A xenon flash tube in a robot's tower gives off about 115 W and needs a housing that guides cooling air past it, about 13 m³/h. From the lamp's centre, the tower's front wall has a 70 mm square window, and four M4 pillars at 90 square stand 30 mm in from the wall. A reflector with a 38 mm square back sits on the housing; the tube's ceramic bushings, 9.6 mm, pass at (±7, −9) and (0, 4), and its holder takes M3 at (±13, 10). Behind are a 100 mm circuit board with the tube's trigger coil, holes 90 square, centred 117 above and 14 mm off, and a thermostat with a 16 mm cap at (12, 44) and two M3 screws 28 apart, one above the other. Two 5 mm silicone baffles have tabs 14 wide at x ±36. A fan blows from behind through a hood, 112 mm wide and reaching from 62 below to 175 above, whose open edges butt against the housing's back; the tower's side vents lie 151 to 191 above. It needs an earth point; 200 a year.

The housing works as a chimney. It is a shallow box, 116 mm wide, 239 high and 31.5 deep, closed below, open above and open toward the tower's wall, which serves as its front with 0.5 mm to spare. Air enters by a 64 x 26 mm opening 38 mm below the lamp, rises past the tube and leaves 175 mm above it, level with the side vents. At 13 m³/h, 115 W warms the air by about 26 K, still to be tested.

Aluminium 5052, 2 mm thick, bears this heat, conducts it away and folds well, so the case is laser-cut and bent. The folded floor and sides nearly close the corners, which limits leaks but does not end them: a bend relief about 6 mm wide stays open in each lower rear corner, and the 0.5 mm gap along the wall adds about 300 mm², against the inlet's 1,640. The test must therefore count only the air that passes the tube.

The back carries everything: 10 mm holes for the bushings, standoffs for the board, press nuts for the thermostat, and slots that hold the baffles by their tabs. The thermostat's cap reaches through into the air that has passed the lamp. Pairs of slots leave bridges for cable ties, and a side hole takes the earth stud.

CAD program (OpenSCAD, mm):

```openscad
/* Lamp case, drawn where it sits in the robot: the origin is on the floor under the robot's middle, z points up and the front looks toward -y.
The lamp's centre is at x = 0, z = 1430, and the outer face of the tower's front wall at y = -89. */

$fn = 96;
eps = 0.01;

SHEET = 2;
TAB_PLAY = 1;
BOARD_EDGE = 5;
TOWER_D = 178;
FACE_Y = -TOWER_D / 2;
LAMP_Z = 1430;
FRAME_HOLES = 90;
LAMP_DEPTH = 30;
HOOD_HALF = 56;
HOOD_SPAN = [-62, 175];
CASE_HALF = HOOD_HALF + SHEET;
CASE_SPAN = [HOOD_SPAN[0] - SHEET, HOOD_SPAN[1]];  // the hood's edges meet the flat of the case's back
CASE_INLET = [64, 26];
INLET_R = 5;
REFLECTOR_BACK = 38;
BAFFLE_T = 5;
BAFFLE_TAB = 14;
BAFFLE_TAB_X = 36;
LINK_Z = 1487;
BOND_Z = 1495;
TUBE_LEGS = 14;
TUBE_DROP = 9;
BUSHING_HOLE = 10;
TRIGGER_Y = 4;
LAMP_BOARD = [100, 100];
LAMP_BOARD_Z = 1547;
THERMOSTAT_AT = [-12, 44];  // seen from behind
THERMOSTAT_HOLES = 28;
THERMOSTAT_CAP_D = 16;
CLEAR_3 = 3.4;  // ISO 273, medium
CLEAR_4 = 4.5;
PRESS_NUT_3 = 4.2;
STANDOFF_D = 4.2;
EARTH_HOLE = 5;
SIDES = [1, -1];

LAMP_BACK_Y = FACE_Y + SHEET + LAMP_DEPTH;
CASE_BACK_Y = LAMP_BACK_Y + SHEET;
THERMOSTAT = [-THERMOSTAT_AT[0], LAMP_Z + THERMOSTAT_AT[1]];

// Places on the back are given as [x, z].
function steps(span) = span == 0 ? [0] : [-span / 2, span / 2];

// Two or four places about a place.
function pattern(place, wide, high = 0) =
    [for (x = steps(wide), z = steps(high)) place + [x, z]];

// Cuts the children's outline, drawn in x and z, through the back.
module through_back() {
    translate([0, CASE_BACK_Y + eps, 0])
        rotate([90, 0, 0])
            linear_extrude(SHEET + 2 * eps)
                children();
}

// Holes through the back.
module pierce(places, d) {
    through_back()
        for (place = places)
            translate(place) circle(d = d);
}

// The section of a sheet that is bent round the children, with inner radius SHEET.
module folded() {
    difference() {
        offset(r = 2 * SHEET) children();
        offset(r = SHEET) children();
    }
}

// Pairs of slots that leave a bridge for a cable tie.
module tie_slots(place, turn = 0) {
    through_back()
        translate(place)
            rotate(turn)
                for (side = SIDES)
                    translate([0, side * 4]) square([6, 2.5], center = true);
}

// A folded box with nearly closed corners that is open toward the front and above.
module lamp_box(half, span, back, deep) {
    low = LAMP_Z + span[0];
    high = LAMP_Z + span[1];
    front = back - deep;
    flat = deep - 3 * SHEET;
    bend = 2 * SHEET;
    spare = 20;

    // back and sides
    translate([0, 0, low + bend])
        linear_extrude(high - low - bend)
            intersection() {
                folded()
                    translate([-half + bend, front - spare])
                        square([2 * (half - bend), deep + spare - bend]);
                translate([-half - 1, front]) square([2 * half + 2, deep + 1]);
            }

    // floor and back
    rotate([90, 0, 90])
        linear_extrude(2 * (half - 3 * SHEET), center = true)
            intersection() {
                folded()
                    translate([front - spare, low + bend])
                        square([deep + spare - bend, high - low + spare - bend]);
                translate([front, low - 1]) square([deep + 1, high - low + 1]);
            }

    // the floor's full width, ahead of the bends
    floor_wide = 2 * (half - SHEET) - TAB_PLAY / 2;
    translate([-floor_wide / 2, front, low])
        cube([floor_wide, flat, SHEET]);

    // the sides' full height
    for (x = [-half, half - SHEET])
        translate([x, front, low])
            cube([SHEET, flat, high - low]);
}

// a chimney: air comes in under the reflector, and leaves above, beside the tower's vents
difference() {
    lamp_box(CASE_HALF, CASE_SPAN, CASE_BACK_Y, LAMP_DEPTH + SHEET - 0.5);

    // case screws
    pierce(pattern([0, LAMP_Z], FRAME_HOLES, FRAME_HOLES), CLEAR_4);

    // holder screws
    pierce(pattern([0, LAMP_Z + 10], 26), CLEAR_3);

    // tube legs and trigger
    pierce(pattern([0, LAMP_Z - TUBE_DROP], TUBE_LEGS), BUSHING_HOLE);
    pierce([[0, LAMP_Z + TRIGGER_Y]], BUSHING_HOLE);

    // lamp board
    pierce(pattern([0, LAMP_BOARD_Z], LAMP_BOARD[0] - 2 * BOARD_EDGE, LAMP_BOARD[1] - 2 * BOARD_EDGE), STANDOFF_D);

    // thermostat
    pierce(pattern(THERMOSTAT, 0, THERMOSTAT_HOLES), PRESS_NUT_3);
    pierce([THERMOSTAT], THERMOSTAT_CAP_D + 0.5);

    // earth stud
    translate([CASE_HALF, FACE_Y + SHEET + LAMP_DEPTH / 2, BOND_Z])
        rotate([0, 90, 0])
            cylinder(d = EARTH_HOLE, h = 6 * SHEET, center = true);

    // baffle tabs
    through_back()
        for (side = SIDES)
            translate([side * BAFFLE_TAB_X, LAMP_Z])
                square([BAFFLE_TAB, BAFFLE_T], center = true);

    // cable ties
    for (side = SIDES)
        tie_slots([side * 33, LAMP_Z + 30], 90);
    tie_slots([36, LINK_Z]);

    // air inlet
    through_back()
        translate([0, LAMP_Z - REFLECTOR_BACK])
            offset(r = INLET_R)
                square([CASE_INLET[0] - 2 * INLET_R, CASE_INLET[1] - 2 * INLET_R], center = true);
}
```
